Below a doll wardrobe's lowest board, an ornamental plinth fills the front between the two uprights. They are 342 mm apart and stand on the ground; the board's underside is 44 mm up. Each upright has two 4 mm holes, 6 deep, in its inner face, 4.5 mm behind the front and 12 and 32 mm above the ground. The plinth's face is flush with the uprights' front edges. It carries no set load but gets knocked by feet and toys, and it must not rock the wardrobe on an uneven floor. Children can touch its lower edge. 10,000 a year are needed.

The ornament goes into the lower edge, because the other three edges meet neighbours and stay straight. The piece is 9 mm plywood, 342 x 44, routed in one set-up, jig-drilled at the ends and varnished.

It touches the ground only at its two ends, next to the uprights. From there the edge rises into arches about 17 mm high and dips to two lobes that clear the ground by 3 mm. A gap of 0.7 mm would be too little for an uneven floor: a tile's lip or a cupped board that stands 1 mm proud under a lobe would lift the front by 0.3 mm there, and the wardrobe would rock on it. At 3 mm the same lip passes with 2 mm to spare. Nearly 27 mm of board remains above the arches. The small peak in the centre has a 4 mm radius, which a 6 mm cutter can follow.

Two 4 x 20 dowels at each end hold it and stop it from turning; their holes are 15 deep, with 2.5 mm of wood in front and behind. The lower edge is rounded to 1 mm in front and 0.5 mm behind.

The model, in CadQuery:

```python
"""Plinth, drawn flat: x = 0 is its middle, y the height above the ground, and z runs back from the front face."""

import cadquery as cq

HANDS = (-1, 1)
WIDTH = 360
BOARD = 9
PLINTH_H = 44
EASE = 1  # radius on the edges that a hand meets
SANDED = 0.5  # radius on the rear of the lower edge
INNER = WIDTH - 2 * BOARD
PLINTH_LINE = [(INNER / 2, PLINTH_H, 0), (INNER / 2, 0, 0), (154, 0, 3), (143, 14, 30), (112, 18, 60), (32, 0, 80), (0, 11, 4)]
DOWEL_D = 4
DOWEL_L = 20
DOWEL_IN_FACE = 6
DOWEL_IN_EDGE = DOWEL_L - DOWEL_IN_FACE + 1
PLINTH_DOWEL_ZS = (12, 32)
MID = BOARD / 2


def symmetric_outline(half):
    corners = half + [(-x, y, r) for x, y, r in half[-2::-1]]
    points = [(x, y) for x, y, r in corners]
    outline = cq.Sketch().polygon(points + points[:1])
    for x, y, r in corners:
        if r:
            corner = cq.selectors.NearestToPointSelector((x, y, 0))
            outline = outline.reset().vertices(corner).fillet(r)
    return outline.reset()


plinth = cq.Workplane("XY").placeSketch(symmetric_outline(PLINTH_LINE)).extrude(BOARD)
for face, r in (("<Z", EASE), (">Z", SANDED)):
    plinth = plinth.faces(face).edges().filter(lambda e: e.Center().y < PLINTH_H / 2 - EASE).fillet(r)

for hand in HANDS:
    holes = (
        cq.Workplane("YZ", origin=(hand * INNER / 2, 0, MID))
        .pushPoints([(z, 0) for z in PLINTH_DOWEL_ZS])
        .circle(DOWEL_D / 2)
        .extrude(-hand * DOWEL_IN_EDGE)
    )
    plinth = plinth.cut(holes)

result = plinth
```
